One eye of a toy robot is a glowing ring on a curved face, lit from a flat board behind it. This part brings the light forward. Datum: the eye's centre on the board's face, in mm.

1. Three small blue lamps sit under the upper half of the ring and three under the lower. Keep 2 clear above the board for them.
2. The halves light separately, so that the eye can blink.
3. The part sits in a black ring-shaped well, 23.6 outside and 17.2 inside at 31 forward. Each wall opens by 1 degree toward the board. At the bottom of the eye a notch for the guide's gate mark, 3.4 wide, cuts through the outer wall from its back edge to 4.1 forward.
4. A level web crosses the well. It is 1.4 thick at its back edge, 3.5 forward, and thickens by 0.6 degrees a side going forward.
5. The lit face follows an ellipsoid with half axes 74.2 (sideways), 62.2 (forward) and 67.2 (up), centred 28 toward the nose (to the left, seen from the front), 33 down and 29 behind the datum.
6. It must not rattle, and has no fasteners of its own.
7. Output: 100,000 a year.

Clear polycarbonate with a blue tint, injection moulded, carries the light as a solid guide. The polished walls stand 0.1 mm off the black well, and this air lets them reflect the light inward. Only the front faces are frosted, so the ring glows there and not along its sides.

The curve makes the guide about 9 mm long at the top of the eye and 23 mm at the bottom. The walls thicken toward the board by 1 degree a side, like the well, so the piece slides in from behind and leaves its mould the same way. The gate belongs at the bottom of the lower arc, on the rear 2 mm of its outer wall, where the well's notch clears its mark.

To blink, the ring is two arcs with a gap that clears the web by 0.1 mm a side. Two bridges, 1.5 mm thick, join them at the back; how much light they leak is to be tested. Under each bridge a foot, 2.2 mm across and 1.85 mm long, ends 0.15 mm short of the board. A pointed tip on its end, 0.3 mm high and 0.6 mm across at its base, meets the board, which clamps feet and bridges against the web, to stop rattling. A plain foot, 2 mm long, would not do: with its bridge it exactly fills the 3.5 mm between board and web, so if guide and well are each 0.05 mm out, the guide can be 0.1 mm loose. If they are out the other way, plain feet hold the board 0.1 mm off its seat. The board crushes the tip to fit as its screws draw it down: by 0.15 mm at the nominal sizes, and by 0.05 to 0.25 mm over that scatter, so the tip always holds and the foot behind it stays clear of the board.

CAD program (CadQuery, mm):

```python
"""Right light guide, as seen from the front. The origin is the centre of the lit face's ellipsoid; x runs to the right,
y backward and z up. The brief's datum lies at (28, -29, 33)."""

import math
import cadquery as cq

HEAD, HEAD_Z = (78, 66, 71), 131  # the head's half width, half depth and half height; its centre's height above the table
PLAY = 0.1
FLAT_DRAFT = 1
RIB_DRAFT = 0.6
VISOR_DEPTH = 1.7
VISOR_T = 2
BAFFLE_DEPTH = VISOR_DEPTH + VISOR_T + PLAY
EYE_X, EYE_Z, EYE_D, EYE_STROKE, EYE_SPLIT = 28, 164, 23.6, 3.2, 2
EYE_BOARD_Y = -29
GUIDE_LIFT = 2
GUIDE_FOOT = 2.2
GUIDE_GAP, GUIDE_TIP = 0.15, 0.3  # from each foot's end to the board, and the height of the tip that the board crushes to fit
GUIDE_BRIDGE = 1.5
SIDES = (-1, 1)


def slope(degrees):
    return math.tan(math.radians(degrees))


def dome(depth):
    """The head's ellipsoid, that much below the skin."""
    ball = cq.Workplane("XY").sphere(1).rotate((0, 0, 0), (0, 0, 1), 90).val()
    a, b, c = (radius - depth for radius in HEAD)
    return cq.Workplane(obj=ball.transformGeometry(cq.Matrix([[a, 0, 0, 0], [0, b, 0, 0], [0, 0, c, 0], [0, 0, 0, 1]])))


def turned(points):
    """A round solid on the eye's axis, from its (radius, y) profile."""
    return (
        cq.Workplane("XY", origin=(EYE_X, 0, EYE_Z - HEAD_Z))
        .polyline(points)
        .close()
        .revolve(360, (0, 0, 0), (0, 1, 0))
    )


back, foot_end = EYE_BOARD_Y - GUIDE_LIFT, EYE_BOARD_Y - GUIDE_GAP

# The eye's ring, which thickens from its front to its back
front = -60
outer, inner = EYE_D / 2 - PLAY, EYE_D / 2 - EYE_STROKE + PLAY
grow = (back - front) * slope(FLAT_DRAFT)
ring = turned([(inner, front), (outer, front), (outer + grow, back), (inner - grow, back)])

# The split across the eye, which leaves a bridge at the back
split_back, split_front = back - GUIDE_BRIDGE, -61
half = (EYE_SPLIT - 0.4) / 2
half_front = half + (split_back - split_front) * slope(RIB_DRAFT)
split = (
    cq.Workplane("YZ", origin=(EYE_X, 0, EYE_Z - HEAD_Z))
    .polyline([(split_back, -half), (split_back, half), (split_front, half_front), (split_front, -half_front)])
    .close()
    .extrude(16, both=True)
)

guide = ring.intersect(dome(BAFFLE_DEPTH)).cut(split)

# The feet, with pointed tips, with sides at 45 degrees
foot = turned([
    (0, back),
    (GUIDE_FOOT / 2 + (foot_end - back) * slope(RIB_DRAFT), back),
    (GUIDE_FOOT / 2, foot_end),
    (GUIDE_TIP, foot_end),
    (0, foot_end + GUIDE_TIP),
])
for way in SIDES:
    guide = guide.union(foot.translate((way * (EYE_D - EYE_STROKE) / 2, 0, 0)))

result = guide
```
